Between the lock ring of a robot's sanding head and the head's top plate there is a gap of 15 mm. This part fills it, holds the two in line and lets the motor's four thin leads through; 500 a year.

Take the ring's lower face as datum. The ring is 70 mm across, with a 32 mm bore and four M5 threads at radius 27, at 0, 90, 205 and 270°. The leads go out through a 5 mm hole in the ring's side, which opens into its bore from 2.5 to 7.5 mm above the datum and must stay clear. The top plate, 9 mm thick, has a 32 mm bore on the same axis and takes the screws' heads from below. Nothing else may stand in the plate's bore beyond half its depth.

The disc lies 119 mm below the datum. It presses up with 50 N at as much as 62 mm off centre, and drags sideways with 30 N.

The screws have clearance, so they cannot align ring and plate. I give the spacer a short pilot at each end instead, both turned from 6061 bar to fit the 32 mm bores with 0.02 mm of slip on the radius.

The upper pilot is 2 mm high and the lower one 3 mm, about a third of the plate's depth. A 26 mm bore leaves them 3 mm of wall and gives the leads an easy way up, and its upper edge is broken by 1.5 mm where they bend outward.

The body stays solid from there to 70 mm. This gives the full face to resist tipping, 50 × 0.062 + 30 × 0.119 = 6.7 Nm, and room for four plain 5.5 mm holes. They have no threads, so the long screws clamp plate, spacer and ring in one go.

The model, in CadQuery:

```python
"""Neck spacer."""

from math import cos, radians, sin
import cadquery as cq

SLIP = 0.02
LEAD_IN = 0.5
CLEARANCE = {2.5: 2.9, 3: 3.4, 4: 4.5, 5: 5.5, 6: 6.6, 8: 9}
NECK_R = 35
SPACER_HEIGHT = 15
NECK_BORE_R = 16
NECK_SCREW_R = 27
NECK_SCREW_ANGLES = (0, 90, 205, 270)


def polar(r, angle):
    return (r * cos(radians(angle)), r * sin(radians(angle)))


def neck_screws():
    return [polar(NECK_SCREW_R, a) for a in NECK_SCREW_ANGLES]


pilot, low = NECK_BORE_R - SLIP, -SPACER_HEIGHT

flange = (
    cq.Workplane("XY")
    .circle(NECK_R)
    .extrude(low)
    .faces(">Z").edges().chamfer(1.5)
    .faces("<Z").edges().chamfer(LEAD_IN)
)

# The pilots stand 3 below the flange and 2 above it
pilots = cq.Workplane("XY", origin=(0, 0, low - 3)).circle(pilot).extrude(SPACER_HEIGHT + 5)

result = (
    flange.union(pilots)
    .faces(">Z").workplane(origin=(0, 0, 0)).hole(2 * 13)
    .faces(">Z").edges(cq.selectors.RadiusNthSelector(0)).chamfer(1.5)
    .faces(">Z").edges(cq.selectors.RadiusNthSelector(-1)).chamfer(LEAD_IN)
    .faces("<Z").edges().chamfer(LEAD_IN)
    .copyWorkplane(cq.Workplane("XY"))
    .pushPoints(neck_screws())
    .hole(CLEARANCE[5])
)
```
